The lid of a wafer bonder is clamped by four hand knobs on hinged bolts. This is the knob's core. Heights run from the lid's top face.

- Bolt: stainless, M10, ending 25 mm up when the knob is tight.
- Lid: the bolt stands in a slot 12 mm wide, and the core presses on the metal round it with 1.1 kN. The lid can reach 150 °C.
- Cover: a sheet lies 7 to 10 mm up. Once loosened, the knob swings out with its bolt through a gap 22 mm wide in this sheet.
- Grip: a bought plastic star, 48 mm across, which must stay above the cover. Its hexagon socket is 14 mm across flats and 18 mm deep, and an M4 screw reaches 5 mm into the socket from its closed end.
- Tightened by hand with about 2 N m, and loosened again, for every bond.
- We need 100 a year.

A stainless nut on a stainless bolt tends to seize, and this thread is worked at every bond. So the core is aluminium bronze, turned from bar and nickel plated outside.

The foot is 18 mm across. It passes the cover's gap with 2 mm on each side and still overlaps the lid's slot. About 90 mm² bears on the lid: 1,100 / 90 = 12 MPa. The foot is 15 mm high, which carries the grip 5 mm above the cover.

Above it a 14 mm hexagon, milled after turning, fills the grip's socket over its full 18 mm and takes the torque. The M10 thread runs up into it and leaves 2 mm of wall at the flats. It is 26 mm long in a hole of 28 mm, so the core meets the lid before the bolt meets the hole's end. The last 5 mm are tapped M4 for the grip's screw.

The part in OpenSCAD (millimetres):

```openscad
// Knob hub.

$fn = 96;
eps = 0.01;

BOLT_D = 10;
HUB_D = 18;
HUB_H = 15;
HUB_HEX = 14;
HUB_L = 33;

module disc(d, z0, z1) {
    translate([0, 0, z0])
        cylinder(d = d, h = z1 - z0);
}

module hexagon(flats, z0, z1) {
    translate([0, 0, z0])
        cylinder(r = flats / sqrt(3), h = z1 - z0, $fn = 6);
}

// A section of (diameter, z) points, revolved about z.
module turned(points) {
    rotate_extrude()
        polygon([for (p = points) [p[0] / 2, p[1]]]);
}

module ring(inside, outside, z0, z1) {
    turned([[inside, z0], [outside, z0], [outside, z1], [inside, z1]]);
}

// A disc with both edges chamfered.
module puck(d, z0, z1, edge) {
    turned([
        [0, z0], [d - 2 * edge, z0], [d, z0 + edge],
        [d, z1 - edge], [d - 2 * edge, z1], [0, z1]
    ]);
}

difference() {
    union() {
        puck(HUB_D, 0, HUB_H, 0.5);
        hexagon(HUB_HEX, HUB_H - 1, HUB_L);
    }
    ring(HUB_D - 3, HUB_D + 1, 3, 4.5);
    disc(BOLT_D, -eps, HUB_L - 5);
    disc(4, -eps, HUB_L + eps);
}
```
